Fixed journal for the free side of a robot joint; 35 are needed a year.

- Datum: z = 0 at the floor of a round recess in a servo's back, with z pointing away from the servo.
- Recess: 7.05 mm in diameter and 1 mm deep, with an M3 thread in its centre, 8 mm deep.
- Bearing: ball bearing 695, bore 5 mm, inner ring 7.6 mm across, 4 mm wide. It nominally lies from z = 2 to 6.
- The bearing must be free to shift 0.5 mm either way along the axis, so that the width of the joint's fork puts no thrust on it. It must not come off.
- A flanged M3 screw, 12 mm long, with a head 6.9 mm across, is available to hold the part.
- Load: up to about 75 N radial at the bearing.
- Dry surroundings, no maintenance.

The bearing has to slide, so its seat must be smooth and must not rust. Stainless 303 turns cleanly and gives both. The pin comes from bar in a collet, with journal, flange and bore cut together and the flange's seat faced afterwards.

The journal is 4.98 mm in diameter, 0.02 mm under the bearing's bore. A 7 mm flange drops into the recess and centres the pin. It is 1.5 mm thick, so its shoulder stands 0.5 mm short of the bearing. The pin ends at 6.5 mm, 0.5 mm past the bearing, and the screw's head closes that end. Shoulder and head are the two stops of the float.

The screw runs through a 3.2 mm bore and clamps the pin itself, never the bearing; 5.5 mm of its thread is in the servo. At the journal's root, with the bearing shifted fully outward, 75 N × 3 mm on 10 mm³ gives about 22 MPa.

CAD program (FreeCAD, mm):

```python
"""Idler pin. The flange sits in the servo's back; a screw through the pin clamps it there, and its head keeps the bearing on"""

import FreeCAD as App
import Part
from FreeCAD import Vector

BEARING_BORE = 5
BEARING_W = 4
IDLER_FLOAT, PIN_PLAY = 0.5, 0.02  # the float is to each side
PIN_FLANGE_D = 7
PIN_FLANGE_T = 1.5
PIN_BORE = 3.2
PIN_CHAMFER = 0.3
PIN_D, PIN_L = BEARING_BORE - PIN_PLAY, PIN_FLANGE_T + BEARING_W + 2 * IDLER_FLOAT

profile = Part.makePolygon([
    Vector(PIN_BORE / 2, 0, 0),
    Vector(PIN_FLANGE_D / 2, 0, 0),
    Vector(PIN_FLANGE_D / 2, 0, PIN_FLANGE_T),
    Vector(PIN_D / 2, 0, PIN_FLANGE_T),
    Vector(PIN_D / 2, 0, PIN_L - PIN_CHAMFER),
    Vector(PIN_D / 2 - PIN_CHAMFER, 0, PIN_L),
    Vector(PIN_BORE / 2, 0, PIN_L),
    Vector(PIN_BORE / 2, 0, 0),
])
pin = Part.Face(profile).revolve(Vector(0, 0, 0), Vector(0, 0, 1), 360)

result = pin
Part.show(result)
```
